A hand knob clamps a reel of film by pushing on a plastic flange, and this boss sits between the two. The flange's outer face is the datum. It is 84 mm across and has three M3 threads, 8 mm deep, on a 31 mm circle. The spindle through its middle is 12 mm thick up to a shoulder, and then has an M8 stud. With a 60 mm wide reel the shoulder lies 8 mm behind the datum and the stud ends 20 mm in front of it. With a 30 mm reel the shoulder stands 7 mm in front and the stud ends at 35 mm. The knob's thread is 26 mm deep and its face is 18 mm across. It must clamp both reels, and the boss stays with the flange when the reel is changed. One goes in each of 12 machines a year.

The narrow reel sets the thickness. There the spindle's shoulder stands 7 mm proud of the flange, and a knob without a boss would tighten on the shoulder and leave the reel loose. The stud would also bottom in the knob's 26 mm thread unless the boss were at least 9 mm thick. At 10 mm the knob clears the shoulder by 3 mm and the stud's end by 1 mm. With the wide reel, 10 mm of stud still engage.

I turn it from aluminium bar, 40 mm across, so that the knob's small face doesn't press on plastic. The bore of 12.2 mm slides over the spindle's thick part.

Three screws hold it to the flange. Their heads sink into counterbores 4 mm deep, 1 mm below the surface, where the knob can't catch them. That leaves 6 mm of metal under each head.

The model, in CadQuery:

```python
"""Flange boss."""

import cadquery as cq

# Z runs along the spindle, from the flange's outer face toward the knob
CLEARANCE = {3: 3.4, 4: 4.5, 5: 5.5, 6: 6.6}
COUNTERBORE = {3: 6.1, 4: 7.5, 5: 9.5, 6: 11}
LEAD_IN = 0.5
BOSS_D = 40

result = (
    cq.Workplane("XY")
    .circle(BOSS_D / 2)
    .circle(12.2 / 2)
    .extrude(10)
    .edges("%CIRCLE")
    .chamfer(LEAD_IN)
    .faces(">Z")
    .workplane(origin=(0, 0, 10))
    .polarArray(15.5, 180, 360, 3)
    .cboreHole(CLEARANCE[3], COUNTERBORE[3], 4)
)
```
